A flat 6 mm steel plate surrounds the front and sides of a driverless truck as its bumper, and this piece stiffens the plate's edge from below. The plate's outline is 1,077 mm wide, with front corners of 146 mm radius and sides that end 798 mm behind the front edge. Along each side it is 136 mm wide, and it is held to the body only from 248 mm behind the front edge. A person of 100 kg may step on the front. A self-adhesive rubber safety edge, 30 mm high, is stuck round the outside and needs a flush backing over its whole height. Its lead, with an M8 plug, goes inward 80 mm to one side of the centre, 18 mm below the plate's top. The plate's underside is 86 mm above the floor, of which 50 must stay free. 120 a year.

Stepping on the front bends the two side arms of the plate, each with 500 N at 248 mm. Bare arms would sag by about 5 mm. A strip 24 mm high and 6 mm thick under the edge turns each arm into an angle section about 15 times as stiff, and their sag falls well below 1 mm. The front bends too, between the arms: 1,000 N in the middle of a 940 mm span would make the bare plate, 128 mm wide there, yield at about 300 MPa. With the rim the middle sags by about 3 mm in all, at less than 180 MPa, and about 59 mm stay free above the floor. The weak spot is the lead's hole, which takes half the rim's height: with the person right above it, the rim's lower edge bears about 250 MPa, and S235 yields at 235. So the rim must be of S355, which bears 355.

The height follows from the rubber: 6 mm of plate and 24 mm of rim make its 30 mm backing. The rim's outer face follows the plate's outline, so both are flush. It still leaves 62 mm above the floor.

One strip, about 2.5 m long and of S355 in place of the S235 planned so far, is laser cut with the lead's 12 mm hole in it and rolled at both corners. A single piece leaves no joint under the rubber, and it is welded to the plate before coating.

The part in OpenSCAD (millimetres):

```openscad
// Bumper rim. z = 0 is its lower edge, 30 below the plate's top; x runs rearward, and the plate's front edge is at x = -108.

$fn = 360;

BUMPER_FRONT = -122;
BUMPER_REAR = 690;
BUMPER_HALF = 552.5;
BUMPER_R = 160;
BUMPER_T = 6;
BUMPER_H = 30;
EDGE_T = 14;
THIN_LEAD_D = 12;
eps = 0.01;

// The bumper's plan, rounded at the front and moved inward by inset, up to x = rear.
module outline(inset, rear) {
    half = BUMPER_HALF - inset;
    hull() {
        for (side = [-1, 1])
            translate([BUMPER_FRONT + BUMPER_R, side * (BUMPER_HALF - BUMPER_R)])
                circle(r = BUMPER_R - inset);
        translate([rear - 1, -half])
            square([1, 2 * half]);
    }
}

module bumper_band(inset, thick, high) {
    linear_extrude(height = high)
        difference() {
            outline(inset, BUMPER_REAR);
            outline(inset + thick, BUMPER_REAR + eps);
        }
}

difference() {
    bumper_band(EDGE_T, BUMPER_T, BUMPER_H - BUMPER_T);

    // for the edge's lead
    translate([BUMPER_FRONT, -80, 12])
        rotate([0, 90, 0])
            cylinder(d = THIN_LEAD_D, h = -BUMPER_FRONT);
}
```
